- One of two pins in line on which an aircraft's nose leg swings through 95° as it folds.
- Datum: the side face of the leg's yoke; distances count outward.
- Yoke: a reamed hole of 25 mm, 45 mm deep before it breaks into a larger bore. The pin stays fast in it.
- Bush: bronze, 28 mm bore, from 0.2 to 20 mm. The pin turns in it.
- Beyond the bush, its 34 mm hole runs on and opens at 30 mm.
- The pin goes in from outside with the leg in its bay, and must come out the same way for service.
- Worst load: 40 kN across the pin, from a side load at the tyres.
- Wheel spray reaches it.
- 24 a year.

The leg can't be lifted in with its pins already standing out, so each pin is pushed through the bush into the yoke. This sets the order of diameters: the smallest goes in first.

The seat is 25.04 mm and 40 mm long, a press fit that stops 5 mm short of the yoke's inner bore. The journal is 27.94 mm, with 0.06 mm of play in the bush. Its step stops on the yoke's face. A head of 33 mm passes the 34 mm hole and stands 0.3 mm behind the bush. It is only a second stop: side play ends at 0.2 mm each way, where the yoke's face meets a bush. An M8 thread in the head takes a puller.

The load acts about 10 mm from the yoke. 40 kN × 10 mm on a 25 mm section is 260 MPa, with 81 MPa of shear. 42CrMo4 bears that with ease, and turning from bar makes all diameters concentric in one clamping. Bare, it would rust in the spray, so the pin is nickel-plated; the diameters above are those over the plating.

The model, in CadQuery:

```python
"""Trunnion pin. z = 0 on the yoke's side; it is drawn out by the thread in its head."""

import cadquery as cq

PITCH = {3: 0.5, 4: 0.7, 5: 0.8, 6: 1.0, 8: 1.25, 10: 1.5, 12: 1.75}
BAY_Y = 77
BAY_WALL = 6
PIVOT_PIN = (25, 40, 28)
PIVOT_BUSH = (34, 16, 3.8)
YOKE = (70, 140, 530, 835)
RUN = 0.06  # play of a running fit
PRESS = 0.04

seat, length, run, head = (PIVOT_PIN[0] + PRESS) / 2, PIVOT_PIN[1], (PIVOT_PIN[2] - RUN) / 2, PIVOT_BUSH[0] / 2 - 0.5
neck = BAY_Y - BAY_WALL / 2 + PIVOT_BUSH[1] - YOKE[1] / 2 + 0.3
d, depth = 8, 12

result = (
    cq.Workplane("XZ")
    .polyline([
        (0, neck + 4), (head - 0.5, neck + 4), (head, neck + 3.5), (head, neck), (run, neck),
        (run, 0), (seat, 0), (seat, 1 - length), (seat - 1, -length), (0, -length),
    ])
    .close()
    .revolve(360, (0, 0), (0, 1))
    .faces(">Z").workplane(origin=(0, 0, 0))
    .hole(d, depth)
    .faces(">Z").workplane(origin=(0, 0, 0))
    .hole(d - PITCH[d], depth + 3.5 * PITCH[d])
)
```
